A thin V wheel presses on solder wire and must be driven at the speed of the pulley opposite; this part carries the wheel and drives it. Distances are along its axis from the outer face of the mating gear, which is steel, module 0.8, 18 teeth, 20 degrees, 3.5 mm wide, on a parallel axis 14.4 to 14.8 mm away; the ratio is 1:1. The wheel has an 11 mm bore, is 1.5 mm thick and must be centred at 9.5 mm. Opposite it, the pulley is 15.2 mm across from 7.5 to 11.5 mm. Two bearings of 4 x 9 x 4 mm run on a fixed pin whose shoulder is at 12.5 mm; an M2 screw with a 5 mm washer holds them from the gear's side. The wire is pressed with 50 N and the torque reaches 0.3 N m. 600 a year.

The ratio and the mating gear settle the teeth: 18 of module 0.8, 3.5 mm wide. At 0.3 N m they carry 300 / 7.2 = 42 N, about 48 MPa at the root. Brass C360 stands that and runs well on steel without much grease, which should stay off the wire.

Behind the teeth the hub is 12 mm across. That is below their roots, so the hob runs out freely, and it misses the pulley by 0.8 mm. At 8.75 mm a shoulder sets the wheel, which is then centred at 9.5 mm on a 10.97 mm seat.

Both bearings press into an 8.99 mm bore from the far end, between 4.5 and 12.5 mm. The wheel's plane lies within that span, so the 50 N doesn't overhang them. A 7.5 mm hole in front gives the bearings a lip and lets the screw and washer in.

Only 1 mm of wall lies between bearing and wheel. The wheel is therefore bonded, as a press fit would squeeze the bearings. Seat and bore are turned in one chucking.

The part in build123d (millimetres):

```python
"""Blade gear."""

import math
from build123d import *

UP = (0, 0, 1)
BOTH = (-1, 1)
LEAD_IN = 0.5
SLIP = 0.03
BEARING_PRESS = 0.01
MODULE = 0.8
TEETH = 18
GEAR_W = 3.5
GEAR_X = 13.5
BACKLASH = 0.08
WIRE_X = 23
WHEEL_HUB, WHEEL_SEAT = 12, 11
BLADE_T = 1.5
BLADE_BEARING = (4, 9, 4)
BLADE_GEAR_L = 12.5


def seat(point, out):
    """The place of a screw or hole: on the face at point, its Z pointing out of the face."""
    return Plane(point, z_dir=out).location


HANGING = (Align.CENTER, Align.CENTER, Align.MAX)


def hole(d, out, points, depth):
    with Locations(*[seat(p, out) for p in points]):
        Cylinder(d / 2, depth, align=HANGING, mode=Mode.SUBTRACT)


def lead_in(d, out, points, size=LEAD_IN):
    with Locations(*[seat(p, out) for p in points]):
        Cone(d / 2, d / 2 + size, size, align=HANGING, mode=Mode.SUBTRACT)


def outline(points, mode=Mode.ADD):
    """A polygon in the sketch that is being drawn."""
    turning = sum(a[0] * b[1] - a[1] * b[0] for a, b in zip(points, [*points[1:], points[0]]))
    Polygon(*(points if turning > 0 else points[::-1]), align=None, mode=mode)


def revolved(profile):
    """Turns (radius, z) points about Z."""
    with BuildSketch(Plane.XZ) as half:
        outline(profile)
    revolve(half.sketch, Axis.Z)


def gear_teeth():
    """An involute wheel of 20 degrees with a tooth on +X, from z = 0."""
    pitch, step = MODULE * TEETH / 2, 2 * math.pi / TEETH
    base, tip, root = pitch * math.cos(math.radians(20)), pitch + MODULE, pitch - 1.25 * MODULE
    involute = lambda r: math.tan(a := math.acos(min(base / r, 1))) - a
    half = lambda r: (math.pi * MODULE / 2 - BACKLASH) / (2 * pitch) + involute(pitch) - involute(r)
    polar = lambda r, a: (r * math.cos(a), r * math.sin(a))
    with BuildSketch() as wheel:
        with BuildLine():
            for k in range(TEETH):
                rising, falling = ([polar(r, k * step + s * half(r)) for r in (root, base, pitch, tip)] for s in BOTH)
                Line(*rising[:2])
                ThreePointArc(*rising[1:])
                Line(rising[3], falling[3])
                ThreePointArc(*falling[:0:-1])
                Polyline(falling[1], falling[0], polar(root, (k + 1) * step - half(root)))
        make_face()
    extrude(wheel.sketch, amount=GEAR_W)


def hub_profile(shoulder, length):
    """A gear's hub, under the roots of its teeth, with a seat and a shoulder for its wheel."""
    hub, r = WHEEL_HUB / 2, (WHEEL_SEAT - SLIP) / 2
    return [(0, GEAR_W), (hub, GEAR_W), (hub, shoulder), (r, shoulder), (r, length - 0.3), (r - 0.3, length), (0, length)]


GROOVE_Z = WIRE_X - GEAR_X
BLADE_SHOULDER = GROOVE_Z - BLADE_T / 2
BLADE_HUB_PROFILE = hub_profile(BLADE_SHOULDER, BLADE_GEAR_L)
BLADE_LIP = 7.5

with BuildPart() as part:
    gear_teeth()
    revolved(BLADE_HUB_PROFILE)
    hole(BLADE_LIP, UP, [(0, 0, BLADE_GEAR_L)], BLADE_GEAR_L)
    hole(BLADE_BEARING[1] - BEARING_PRESS, UP, [(0, 0, BLADE_GEAR_L)], 2 * BLADE_BEARING[2])
    lead_in(BLADE_BEARING[1] - BEARING_PRESS, UP, [(0, 0, BLADE_GEAR_L)], 0.3)

result = part.part
```
